- One side of a dust cover round a servo motor. It is welded to an opposite half on the motor's vertical middle plane, to a flange in front and to an end plate behind.
- Datum: the motor's axis and its mounting face.
- The flange's rear face is 31 mm in front of the mounting face; the motor ends 196 mm behind it.
- The motor is 130 mm square, its corners cut to a 165 mm circle.
- Plugs rise to 112 mm above the axis, and their cables need room over them, up to 150 mm.
- M5 button-head screws (9.5 mm heads) hold the flange, 70 mm to the side, 70 mm below and 154 mm above the axis. A straight key must reach them along the cover.
- 450 a year.

A closed tube can't come off a press brake, so the shell is made in two halves, each bent from one 2.28 mm blank of 5052. This one needs four 45° bends with 3 mm inside radius.

The side wall stands 70 mm from the axis, which leaves 2.7 mm beside the motor. The bottom lies 70 mm below the axis and the top 154 mm above, so plugs and cables have their room over the motor and none is wasted beneath.

The 17 mm facets do two jobs. The lower one follows the motor's cut corner with about 2 mm of air, and both pull the shell 12 mm away from the flange screws. A 9.5 mm head then has 7 mm of free space beside it for the key.

The half is 232.7 mm long, which leaves nearly 6 mm behind the motor. The seams lie on flat metal at the top and bottom, where they can be ground flush before painting.

The part in build123d (millimetres):

```python
"""Cover inner half. The motor's axis is at x = y = 0, with y up; z runs to the rear from the flange's rear face, 31 mm in front of the motor's mounting face."""

from build123d import *

BRACKET_Z1 = 128
COVER_HALF, COVER_TOP, COVER_BOTTOM, COVER_FACET = 70, 154, -70, 17
COVER_PEAK = 15
COVER_CROWN_R = 560
COVER_END = 368
COVER_T, COVER_BEND_R, FLANGE_T = 2.28, 3, 3.42
GASKET_GAP = 1.6
COVER_Z0 = BRACKET_Z1 + GASKET_GAP + FLANGE_T
COVER_L = COVER_END - COVER_T - COVER_Z0


def outline(points, radii=0):
    """A polygon, with one corner radius or one for each corner."""
    with BuildSketch() as shape:
        with BuildLine():
            Polyline(*points, close=True)
        make_face()
        for point, r in zip(points, radii if isinstance(radii, (list, tuple)) else [radii] * len(points)):
            if r:
                fillet(shape.vertices().sort_by_distance((*point, 0))[0], r)
    return shape.sketch


def cover_outline(inset=0):
    """The cover's section, inset from its outer skin: eight sides, the outer one crowned."""
    x, low, high, c = COVER_HALF, COVER_BOTTOM, COVER_TOP, COVER_FACET
    corners = [(-x, low + c), (c - x, low), (x - c, low), (x, low + c), (x, high - c), (x - c, high), (c - x, high), (-x, high - c), (-x - COVER_PEAK, (low + high) / 2)]
    with BuildSketch() as shape:
        add(outline(corners, [COVER_BEND_R + COVER_T] * 8 + [COVER_CROWN_R]))
        if inset:
            offset(amount=-inset)
    return shape.sketch


side = 1

with BuildPart() as half:
    with BuildSketch():
        add(cover_outline())
        add(cover_outline(COVER_T), mode=Mode.SUBTRACT)
        split(bisect_by=Plane.YZ, keep=Keep.TOP if side > 0 else Keep.BOTTOM)
    extrude(amount=COVER_L)

result = half.part
```
